After a gripper's piston has been slid into its 50 mm bore, this piece closes the far end of it and takes the 6 bar that opens the jaw, 1,178 N. It joins the piston's flat end face, which has a 16 mm pilot bore 4.5 mm deep and an M12 thread behind it, usable to 21.5 mm from the face. Beyond that face there is room for 12 mm up to the cover, which the piece strikes when the jaws shut on nothing. It must carry an O-ring 44.5 × 3, and it can be reached only from the open end of the bore. We need 100 a year.

Air and end stop both press this piece onto the piston, so its thread only has to keep it there against seal friction. Aluminium 6061 is enough, turned in one piece with its stud.

The disc is 49.6 mm across and 12 mm thick. Its groove is 44.7 mm in diameter and 4 mm wide, and squeezes the 3 mm cord by 0.35 mm in the 50 mm bore, little enough for a sliding seal. A 15.97 mm pilot centres the disc, since an M12 thread alone would not.

The stud reaches 19 mm: 4 of pilot, a 3.5 mm relief for the threading tool, and 11.5 of thread. As the bore hides the rim, two 4 mm holes in the outer face, 28 mm apart, take a pin wrench. The outer edge has a 1 mm chamfer.

The model, in CadQuery:

```python
"""Piston head."""

import math
import cadquery as cq

BOTH = (-1, 1)
DRILL_POINT = 118
LEAD = 0.5  # chamfer of the pilot's end and of the disc's inner edge
BODY_L = 200
BORE_D = 50
BORE_LEAD = 1
STROKE = 40
PISTON_D, PISTON_L = BORE_D - 0.4, BODY_L - STROKE
GROOVE_D = 44.7
SEAL_W = 4
SEAL_Y = 73
HEAD_Y, HEAD_PILOT_D, HEAD_PILOT_L, HEAD_THREAD, HEAD_STUD_L, HEAD_RELIEF_D, HEAD_RELIEF_W, WRENCH_X = 68, 16, 4, 12, 19, 9.4, 3.5, 14
WRENCH_D, WRENCH_DEPTH = 4, 4
DRIVER_PLAY = 0.03


def head_profile():
    """Radius and y, from the stud's tip to the outer face."""
    stud, relief, pilot, rim = HEAD_THREAD / 2, HEAD_RELIEF_D / 2, (HEAD_PILOT_D - DRIVER_PLAY) / 2, PISTON_D / 2
    tip, step, face = HEAD_Y - HEAD_STUD_L, HEAD_Y - HEAD_PILOT_L, PISTON_L / 2
    groove = GROOVE_D / 2
    return [(relief, tip), (stud, tip + stud - relief), (stud, step - HEAD_RELIEF_W), (relief, step - HEAD_RELIEF_W), (relief, step),
            (pilot - LEAD, step), (pilot, step + LEAD), (pilot, HEAD_Y),
            (rim - LEAD, HEAD_Y), (rim, HEAD_Y + LEAD),
            (rim, SEAL_Y - SEAL_W / 2), (groove, SEAL_Y - SEAL_W / 2), (groove, SEAL_Y + SEAL_W / 2), (rim, SEAL_Y + SEAL_W / 2),
            (rim, face - BORE_LEAD), (rim - BORE_LEAD, face)]


def wrench_hole():
    """A blind drilling on the piston's axis, from the outer face."""
    r, face = WRENCH_D / 2, PISTON_L / 2
    bottom = face - WRENCH_DEPTH
    point = r / math.tan(math.radians(DRILL_POINT / 2))
    return (
        cq.Workplane("XY")
        .polyline([(0, face), (r, face), (r, bottom), (0, bottom - point)])
        .close()
        .revolve(360, (0, 0, 0), (0, 1, 0))
    )


def make_piston_head():
    """Opens the jaw. It is screwed on from the far end of the bore, so that neither its seal nor the one at the piston's other end passes the slot midway along the bore's wall.

    The origin is the middle of the assembled piston, whose axis is Y: the end face that takes this piece lies at y = 68, and the cover is toward +Y.
    """
    head = (
        cq.Workplane("XY")
        .polyline([(0, HEAD_Y - HEAD_STUD_L), *head_profile(), (0, PISTON_L / 2)])
        .close()
        .revolve(360, (0, 0, 0), (0, 1, 0))
    )
    for s in BOTH:
        head = head.cut(wrench_hole().translate((s * WRENCH_X, 0, 0)))
    return head


result = make_piston_head()
```
